Under the right side of a robot's deck, this part carries the lift-out deck panel and the load bolted through it, 600 N at worst. Take x from the robot's middle, y forward from mid-length, and depth below the deck's top. The 3 mm panel lies flush, its seam at x = 128.5; M3 screws hold it at x = 119.5, y = -222 and 55, and M6 load screws come through at x = 96.5, y = -198 and -76. Two bulkheads give support 50 mm down, at y = 65 and -118, with M5 threads at x = 95, y = 53 and -106. The rear wall is at y = -249; at x = 82.5, 18.5 mm down, the vent panel's M3 nut and screw stand out from it to y = -245. The deck panel's front seam is at y = 122. A 6 mm hexagon key must pass straight down at x = 88, y = 5. A spill through the side seam must miss the electronics, which lie inboard of x = 80. We need 300 a year.

The rail has to span 183 mm between the bulkheads and present a ledge 3 mm below the deck, so it is a channel of 1.9 mm DC01, 47 mm high and 376 mm long, open outboard. It is laser-cut, bent and welded into the shell.

Its web stands at x = 82. The top ledge runs out to x = 140, 11.5 mm past the seam, so a spill drips off outboard. The foot rests on the bulkheads; 10.5 mm holes in the ledge let screws and driver down to it.

The key needs an opening in both flanges, 14 mm long and 13 mm wide, cut through their bends. I count only the 35.6 mm of web that is left there. With 600 N at that point the moment is 600 × 123 × 60 / 183 = 24 N m, which gives 60 MPa, under half of the sheet's lowest yield.

CAD program (CadQuery, mm):

```python
"""Right deck rail. Ledge for the deck panel; it leads the payload into the bulkheads.
x and y are as in the brief; z runs up from the floor, and the deck's top is at z = 330."""

import cadquery as cq

SKIN = 1.21
FRAME = 1.9
PLATE = 3.04
CLEAR = {2.5: 2.9, 3: 3.4, 4: 4.5, 5: 5.5, 6: 6.6}  # clearance holes
CLINCH = {3: (4.2, 6.3, 1.5), 4: (5.4, 7.9, 2), 5: (6.4, 8.7, 2)}  # shank, body, height
WELD_NUT = {6: (8, 11, 5), 8: (10.5, 14, 6.5)}
LENGTH = 500
DECK_Z = 330
END_Y = LENGTH / 2
INNER_Y = END_Y - SKIN
PANEL_SCREWS = [(s * 119.5, y) for s in (1, -1) for y in (-222, 55)]
MODULE_HOLES = [(s * 96.5, y) for s in (1, -1) for y in (-198, -76)]
RAIL_WEB_X, RAIL_FOOT_X = 82, 110
RAIL_EDGE_X, RAIL_FRONT = 140, 127
RAIL_KEY_WAY = 14  # a hexagon key reaches the spring's adjuster through both flanges
RAIL_LOW, RAIL_TOP = 280, DECK_Z - PLATE
VENT_Z = 277
VENT_SCREWS = [(s * 82.5, t * 34.5) for s in (1, -1) for t in (1, -1)]
AXLE_Y = 5
POST_X = 88
BAY_REAR = -118
BAY_FRONT = 65
TOP_HOLE_Y = 12
TOP_HOLE_X = 95
RAIL_SCREWS = [(s * TOP_HOLE_X, y) for s in (1, -1) for y in (BAY_FRONT - TOP_HOLE_Y, BAY_REAR + TOP_HOLE_Y)]


def level(z):
    return cq.Workplane("XY", origin=(0, 0, z))


mine = lambda spots: [spot for spot in spots if spot[0] > 0]

# section of the bent sheet; the inner radius is one thickness
rail = (
    cq.Workplane("XZ", origin=(0, -INNER_Y, 0))
    .moveTo(RAIL_EDGE_X, RAIL_TOP)
    .lineTo(RAIL_WEB_X + 2 * FRAME, RAIL_TOP)
    .tangentArcPoint((-2 * FRAME, -2 * FRAME))
    .lineTo(RAIL_WEB_X, RAIL_LOW + 2 * FRAME)
    .tangentArcPoint((2 * FRAME, -2 * FRAME))
    .lineTo(RAIL_FOOT_X, RAIL_LOW)
    .lineTo(RAIL_FOOT_X, RAIL_LOW + FRAME)
    .lineTo(RAIL_WEB_X + 2 * FRAME, RAIL_LOW + FRAME)
    .tangentArcPoint((-FRAME, FRAME))
    .lineTo(RAIL_WEB_X + FRAME, RAIL_TOP - 2 * FRAME)
    .tangentArcPoint((FRAME, FRAME))
    .lineTo(RAIL_EDGE_X, RAIL_TOP - FRAME)
    .close()
    .extrude(-(RAIL_FRONT + INNER_Y))
)

rail = (
    rail.copyWorkplane(level(RAIL_TOP))
    .pushPoints(mine(PANEL_SCREWS)).circle(CLINCH[3][0] / 2).cutBlind(-FRAME)
    .pushPoints(mine(MODULE_HOLES)).circle((WELD_NUT[6][0] + 0.2) / 2).cutBlind(-FRAME)
    .pushPoints(mine(RAIL_SCREWS)).circle(10.5 / 2).cutBlind(-FRAME)  # way for screw and driver
    .copyWorkplane(level(RAIL_LOW))
    .pushPoints(mine(RAIL_SCREWS)).circle(CLEAR[6] / 2).cutBlind(FRAME)
)

key_way = cq.Workplane("XY").box(
    POST_X + RAIL_KEY_WAY / 2 - RAIL_WEB_X, RAIL_KEY_WAY, 3 * FRAME, centered=(False, True, False)
)
for z in (RAIL_LOW, RAIL_TOP - 3 * FRAME):  # cut right through the bends
    rail = rail.cut(key_way.translate((RAIL_WEB_X, AXLE_Y, z)))

nut_z = VENT_Z + VENT_SCREWS[0][1]
nut_notch = (
    cq.Workplane("XY")
    .box(FRAME, 16, 10, centered=(False, True, True))
    .edges("|X").fillet(2)
    .translate((RAIL_WEB_X, -END_Y, nut_z))
)
rail = rail.cut(nut_notch)  # clears the vent panel's nut

result = rail
```
